Sixteen of these a year hold the rotors of an octocopter out from its hub; one low-cost, light design must suit every position, in dry outdoor use. Measured along the arm from the hub's centre, its inner end rests on a shoulder at 81 mm, 10 mm wide clamps of 25.05 mm bore grip it at 85 and 150 mm, with an M3 screw tip entering from below at 85 mm, a deck collar of 25.2 mm bore sits at 335 mm, and the motor's sleeve, also 25.2 mm, covers it from 613 mm, with a vertical M3 bolt at 643 mm and a plug flange against its outer end at 653 mm. Half the arms carry a leg socket at 222 mm, with level M3 cross bolts at 212 and 232 mm; the loads are 60 N upward at 685 mm in carrying, or 137 N upward at 270 mm in landing.

The clamps settle the outside at 25 mm, so the wall and the material are what I can choose. Carrying governs: the lever from the outer clamp's face, at 155 mm, is 530 mm, so the moment is 31.8 N m. Landing gives only 137 × 115 mm = 15.8 N m.

A 1 mm wall has a section modulus of 435 mm³, which makes 73 MPa. 6061-T6 takes that easily. A 1.5 mm wall would add nearly half to the weight for strength that isn't needed, and carbon would be lighter but dearer.

The tube is sawn to 572 mm, drilled in a jig and anodised black. Its 3.2 mm holes lie 4 and 562 mm from the inner end, vertically, and at 131 and 151 mm, level. The level pair sits on the neutral axis, where bending stress is least, although the moment there is high. Every tube gets all four holes, so any spare fits any position.

CAD program (OpenSCAD, mm):

```openscad
// Arm tube, lying along x with z up; x = 0 is its inner end, 81 mm from the hub's centre.

$fn = 96;

M3_PIN = 3.2;
ROTOR_R = 685;
TUBE_D = 25;
TUBE_WALL = 1;
TUBE_L = 572;
TUBE_START = 81;
MOUNT_BOLT_X = -42;
CLAMP_T = 10;
CLAMP_STOP = 1;
CLAMP_RS = [TUBE_START - CLAMP_STOP + CLAMP_T / 2, 150];
TUBE_HOLES = [for (r = [CLAMP_RS[0], ROTOR_R + MOUNT_BOLT_X]) r - TUBE_START];
LEG_R = 222;
LEG_PINCH_XS = [-10, 10];
eps = 0.01;

module pin_hole() {
    cylinder(d = M3_PIN, h = TUBE_D + 2, center = true);
}

module tube() {
    difference() {
        rotate([90, 0, 90])
            cylinder(d = TUBE_D, h = TUBE_L);
        translate([-eps, 0, 0])
            rotate([90, 0, 90])
                cylinder(d = TUBE_D - 2 * TUBE_WALL, h = TUBE_L + 2 * eps);
        for (x = TUBE_HOLES)
            translate([x, 0, 0])
                pin_hole();
        // a leg's shear bolts, level with the neutral axis
        for (x = LEG_PINCH_XS)
            translate([LEG_R + x - TUBE_START, 0, 0])
                rotate([90, 0, 0])
                    pin_hole();
    }
}

tube();
```
